This housing closes the lower end of an upright 120 V router motor, holding its field and tail bearing on the spindle's axis. Heights from its rim, which meets a cast carriage with four 4.2 mm screws at (±42.5, ±17), each through a recess in the carriage's face, 7 mm wide and 2 mm deep, that takes a spigot to centre the housing: field 76 mm across from -54 to -9, with screws at x = ±32; rubber-cupped tail bearing in a 24 mm seat, floor at -100.5; two brush holders along y at -80, 13 mm round with 10 mm flats; and 16 mm posts at x = ±58 that reach down to -84, with 11 mm springs inside them that push at -88. It also carries a terminal block, a capacitor 18 x 8.5 mm, two 8 mm chokes and a cap over the live parts, lets cooling air onto the commutator, and passes an earth stud at (-54, 17); the rotor has 0.5 mm of air gap, and 30,000 are needed a year.

Live parts sit directly on it, so the housing must insulate and resist fire: flame-retardant glass-filled nylon, moulded with 2.5 mm walls and 1 degree of draft. One core forms both the field's seat and the tail bearing's, which keeps them in line.

Eight ribs grip the field by 0.08 mm, and their ledges set its height. The screw tubes end 0.1 mm short of the rim, so the screws pull the rim itself tight on the carriage. Two bulkheads tie those tubes to the walls.

The tail bearing stands on a bridge with four arms, and air enters through the windows between them. Webs brace the bridge against the post wells, and forks tie the brush bridge to the floor, because a soft tail would let the rotor close its air gap.

Each well is 19 mm wide and has a pointed peg that guides the spring and takes a cap screw from below. The capacitor fits between two webs, and each choke has a socket 16 mm deep beside its brush.

The model, in CadQuery:

```python
"""Housing."""

import cadquery as cq
from math import cos, radians, sin, tan

DRAFT, CORE_DRAFT = 1, 0.6
WALL = 2.5
POST_X = 58
TAIL_D = 22
TAIL_W = 7
TAIL_Z = -99
TAIL_SEAT = TAIL_D + 2
TAIL_FLOOR = TAIL_Z - 1.5
PLAN = [(74, 23), (44, 29), (29.5, 44)]  # a quarter of the housing's outline
PLAN_R = 7
HOUSING_H = 72
TUBES = [(x, y) for x in (-42.5, 42.5) for y in (-17, 17)]
TUBE_SHORT, BULKHEAD_X, BULKHEAD_T = 0.1, 43.5, 2.6
TUBE_CORE, SPIGOT_D, SPIGOT_H, PILOT = 6.2, 7, 2, 3.6
FIELD_D = 76
STACK_Z = -54
STACK_H = 45
FIELD_SCREW_X = 32
FIELD_SEAT = FIELD_D - 0.08
STACK_TOP = STACK_Z + STACK_H
TOWER_D, TOWER_Z, WINDOW_Z, ARM_W, WEB_Y, WELL_D, WELL_Z = 45, -91, -81, 17, 6, 19, -88
BRUSH_Z = -80
BRUSH_D = 13
BRUSH_OUT = 32
BRUSH_FLATS = 10
BRUSH_TIGHT = 0.08
BRUSH_COLLAR = 15
FORK_W, FORK_L, FORK_H = BRUSH_COLLAR + 1, 10, 12
EARTH = (-54, 17)
LEAD_X = 15
LEAD_Y = 26
LEAD_HOLE = 8
BLOCK_R = 40
BLOCK_ANGLE = 135
CHOKE_X = 28
CHOKE_Y = 25
CHOKE_D = 8
SOCKET_H = 16
SOCKET_PLAY = 0.3
SOCKET_WALL = 1.5


def slope(angle):
    return tan(radians(angle))


def polar(r, angle):
    return r * cos(radians(angle)), r * sin(radians(angle))


def down(z=0):
    """A sketch plane that extrudes downward; its y is the piece's -y."""
    return cq.Plane(origin=(0, 0, z), xDir=(1, 0, 0), normal=(0, 0, -1))


def peg(d, z0, z1, draft=0, at=((0, 0),)):
    """Round bosses or holes that are d across at z0 and narrow by the draft toward z1."""
    height = abs(z1 - z0)
    start, way = cq.Vector(0, 0, z0), cq.Vector(0, 0, 1 if z1 > z0 else -1)
    if draft:
        body = cq.Solid.makeCone(d / 2, d / 2 - height * slope(draft), height, start, way)
    else:
        body = cq.Solid.makeCylinder(d / 2, height, start, way)
    return cq.Workplane().newObject([body.moved(cq.Location(cq.Vector(x, y, 0))) for x, y in at])


POSTS = [(-POST_X, 0), (POST_X, 0)]
FIELD_SCREWS = [(-FIELD_SCREW_X, 0), (FIELD_SCREW_X, 0)]
CHOKE_SOCKETS = [(CHOKE_X, -CHOKE_Y), (CHOKE_X, CHOKE_Y)]
LEADS = [(x, y) for x in (-LEAD_X, LEAD_X) for y in (-LEAD_Y, LEAD_Y)]


def motor_plan(inset=0):
    """The outline that carriage, housing and cap share: a barrel between two wings for the posts."""
    half = PLAN + [(-x, y) for x, y in reversed(PLAN)]
    points = half + [(-x, -y) for x, y in half]
    plan = cq.Wire.makePolygon([cq.Vector(x, y, 0) for x, y in points], close=True)
    plan = plan.fillet2D(PLAN_R, plan.Vertices())
    return plan.offset2D(-inset)[0] if inset else plan


def barrel(height, inset=0):
    """The motor's plan, drafted downward from the rim."""
    return (
        cq.Workplane(obj=motor_plan(inset))
        .toPending()
        .extrude(height, taper=DRAFT)
        .rotate((0, 0, 0), (1, 0, 0), 180)
    )


def tower_windows():
    """The cooling air comes in between the four arms of the bearing bridge, straight onto commutator and brushes"""
    plan = (
        cq.Sketch()
        .circle(TOWER_D / 2 + 2)
        .circle(TAIL_SEAT / 2 + WALL + 1, mode="s")
        .rect(2 * TOWER_D, ARM_W, mode="s")
        .rect(ARM_W, 2 * TOWER_D, mode="s")
    )
    return cq.Workplane(origin=(0, 0, TOWER_Z)).placeSketch(plan).extrude(WINDOW_Z - TOWER_Z, taper=2)


def tail_webs():
    """They brace the tail bearing against the wells and the brush bridge"""
    foot = TAIL_FLOOR - WALL
    height = -HOUSING_H - foot
    outline = (
        cq.Workplane("XZ")
        .polyline([(0, -HOUSING_H), (POST_X, -HOUSING_H), (POST_X, WELL_Z), (POST_X - WELL_D / 2, WELL_Z), (TAIL_SEAT / 2, foot), (0, foot)])
        .close()
        .revolve(360, (0, 0, 0), (0, 1, 0))
    )
    cross = cq.Workplane(down(-HOUSING_H)).rect(WALL, 2 * BRUSH_OUT - 1).extrude(height, taper=CORE_DRAFT)
    return (
        cq.Workplane(down(-HOUSING_H))
        .pushPoints([(0, -WEB_Y), (0, WEB_Y)])
        .rect(2 * POST_X, WALL)
        .extrude(height, taper=CORE_DRAFT)
        .union(cross)
        .intersect(outline)
    )


def brush_forks():
    """Two forks, open outward, whose gaps widen downward by the draft"""
    spread = 2 * FORK_H * slope(DRAFT)
    middle = BRUSH_OUT - WALL + (FORK_L + WALL) / 2
    gaps = (
        cq.Workplane(origin=(0, 0, -HOUSING_H - FORK_H))
        .pushPoints([(0, -BRUSH_OUT - FORK_L), (0, BRUSH_OUT + FORK_L)])
        .rect(FORK_W + spread, 2 * FORK_L + spread)
        .extrude(FORK_H, taper=DRAFT)
    )
    return (
        cq.Workplane(down(-HOUSING_H))
        .pushPoints([(0, -middle), (0, middle)])
        .rect(FORK_W + 2 * WALL, FORK_L + WALL)
        .extrude(FORK_H, taper=DRAFT)
        .cut(gaps)
    )


floor = WALL - HOUSING_H

# two bulkheads tie the screw tubes to the walls, and so keep field and tail bearing on the axis
bulkheads = (
    cq.Workplane(origin=(0, 0, floor))
    .pushPoints([(-BULKHEAD_X, 0), (BULKHEAD_X, 0)])
    .rect(BULKHEAD_T, FIELD_D)
    .extrude(-1 - floor, taper=0.5)
)
housing = barrel(HOUSING_H).cut(barrel(HOUSING_H - WALL, WALL).cut(bulkheads))

# bridge for the brush holders
bridge = (
    cq.Workplane(down(-HOUSING_H))
    .rect(BRUSH_FLATS + 5, 2 * BRUSH_OUT)
    .extrude(-HOUSING_H - BRUSH_Z + BRUSH_D / 2 + 2.2, taper=DRAFT)
    .faces("<Z")
    .edges("|Y")
    .fillet(BRUSH_D / 2)
)
# a brush holder's section: two flats keep it from turning
brush_seats = (
    cq.Workplane("XZ", origin=(0, 0, BRUSH_Z))
    .circle((BRUSH_D - BRUSH_TIGHT) / 2)
    .extrude(BRUSH_OUT, both=True)
    .intersect(cq.Workplane(origin=(0, 0, BRUSH_Z)).box(BRUSH_FLATS - BRUSH_TIGHT, 2 * BRUSH_OUT, BRUSH_D))
)
housing = (
    housing.union(bridge)
    .union(brush_forks())
    .union(tail_webs())
    .union(peg(TOWER_D, -HOUSING_H, TOWER_Z, DRAFT))
    .union(peg(TAIL_SEAT + 2 * WALL + 0.5, TOWER_Z, TAIL_FLOOR - WALL, DRAFT))
    .cut(peg(TOWER_D - 2 * WALL, floor, TOWER_Z + WALL, DRAFT))
    .cut(peg(TAIL_SEAT, TAIL_FLOOR, TOWER_Z + WALL))
    .cut(peg(TAIL_SEAT + 1.5, TOWER_Z + WALL, TAIL_Z + TAIL_W, 15))
    .cut(tower_windows())
    .cut(brush_seats)
)

# ribs whose ledges seat the field and whose straight lands grip it
rib_r, rib_h = FIELD_D / 2 - 1.8, STACK_TOP - 1 - floor
long_ribs = (
    cq.Workplane(origin=(0, 0, floor))
    .polarArray(rib_r + 14 / 2, 45, 360, 4)
    .rect(14, 2.6)
    .extrude(rib_h, taper=CORE_DRAFT)
)
short_ribs = (
    cq.Workplane(origin=(0, 0, floor))
    .rarray(2 * WEB_Y, 2 * rib_r + 6.2, 2, 2)
    .rect(2.6, 6.2)
    .extrude(rib_h, taper=CORE_DRAFT)
)
housing = (
    housing.union(long_ribs)
    .union(short_ribs)
    .cut(peg(FIELD_SEAT, STACK_Z, STACK_TOP))
    .cut(peg(FIELD_D + 1.5, STACK_TOP, STACK_TOP - 5, 12))
    .union(peg(9, STACK_Z, floor, -DRAFT, FIELD_SCREWS))
    .cut(peg(PILOT, STACK_Z, -HOUSING_H, CORE_DRAFT, FIELD_SCREWS))
)

# the screw tubes end short of the rim, so that their screws draw it tight on the carriage
housing = (
    housing.union(peg(9, -TUBE_SHORT, floor, -CORE_DRAFT, TUBES))
    .union(peg(SPIGOT_D - 0.1, -TUBE_SHORT, SPIGOT_H - TUBE_SHORT, at=TUBES))
    .cut(peg(PILOT, SPIGOT_H, -18, CORE_DRAFT, TUBES))
    .cut(peg(TUBE_CORE, -HOUSING_H, -20.5, CORE_DRAFT, TUBES))
)

# wells for the posts' ends, with pointed spring guides that also take the cap's screws
housing = (
    housing.union(peg(WELL_D + 2 * WALL, -HOUSING_H, WELL_Z - WALL, DRAFT, POSTS))
    .cut(peg(WELL_D, floor, WELL_Z, DRAFT, POSTS))
    .union(peg(8.2, WELL_Z, WELL_Z + 18, CORE_DRAFT, POSTS))
    .union(peg(7.8, WELL_Z + 18, WELL_Z + 21, 35, POSTS))
    .cut(peg(PILOT, WELL_Z - WALL, WELL_Z + 17.5, CORE_DRAFT, POSTS))
)

# boss of the terminal block
block = [polar(BLOCK_R, BLOCK_ANGLE)]
housing = (
    housing.union(peg(6.5, floor, floor + 11, DRAFT, block))
    .cut(peg(2.4, -HOUSING_H, floor + 9, CORE_DRAFT, block))
)

# a socket for the choke beside each brush
housing = (
    housing.union(peg(CHOKE_D + SOCKET_PLAY + 2 * SOCKET_WALL, -HOUSING_H - SOCKET_H, -HOUSING_H, -DRAFT, CHOKE_SOCKETS))
    .cut(peg(CHOKE_D + SOCKET_PLAY, -HOUSING_H, -HOUSING_H - SOCKET_H, -CORE_DRAFT, CHOKE_SOCKETS))
)

# the field's leads pass here, and a fifth of the air, onto the coils' ends
housing = housing.cut(peg(LEAD_HOLE, -HOUSING_H, floor, at=LEADS))
housing = housing.cut(peg(8.6, -HOUSING_H, floor, at=[EARTH]))

result = housing
```
